Under the crawler's deck a sliding shoe carries the front of the deck. It pushes upward in use, but when someone lifts the robot by its deck the shoe would drop away. Two of your parts, one on each side, have to hold it.

Measure sideways from the deck's centre plane.
- **Rib:** it runs lengthwise from 30 to 38. M3 threads along the middle of its underside lie at 8, 84 and 160 mm.
- **Shoe:** its wings reach out to 29.7, and their lower faces are 0.3 mm above the rib's underside. They travel between 7 and 166 mm along the rib.
- **Moving links:** they reach out to 26.7 at the same height.

Lifting puts about 60 N on each side. Oil and grit are present. Forty a year, and preferably one part for both sides.

The part is a strip under the rib whose inner edge reaches beneath the shoe's wing. That edge has 3 mm to live in: the links end at 26.7 mm and the wing at 29.7 mm. I put it at 27.2 mm, which clears the links by 0.5 mm and holds 2.5 mm of the wing.

The outer edge is flush with the rib at 38 mm, so the strip is 10.8 mm wide. A length of 168 mm covers the wing's whole travel.

The wing presses the strip away from the rib, so only the screws hold it. Midway between two of them, 76 mm apart, the 60 N bends it with at most 60 x 76 / 4 = 1140 N mm. In a section 10.8 mm wide and 3 mm thick that is about 70 MPa, less than a third of the yield strength of 6061-T6, and the strip sags by about 0.3 mm.

The three holes are symmetrical about the middle, so the strip turned end for end fits the other side. It is laser-cut from sheet and anodised, since the shoe may rub on it.

The part in CadQuery (millimetres):

```python
"""Shoe gib."""

import cadquery as cq

CLEAR = {2.5: 2.9, 3: 3.4, 4: 4.5, 5: 5.5, 6: 6.6, 8: 9, 10: 10.5}
GIB_X, GIB_ENDS, GIB_T, GIB_SCREWS = (27.2, 38), (0, 168), 3, (8, 84, 160)
DECK_RIB_X = 34

gib = (
    cq.Workplane("XY", origin=(GIB_X[0], GIB_ENDS[0], -GIB_T))
    .box(GIB_X[1] - GIB_X[0], GIB_ENDS[1] - GIB_ENDS[0], GIB_T, centered=False)
    .edges("|Z")
    .fillet(2)
    .faces(">Z")
    .workplane(origin=(0, 0, 0))
    .pushPoints([(DECK_RIB_X, y) for y in GIB_SCREWS])
    .hole(CLEAR[3])
)

result = gib
```
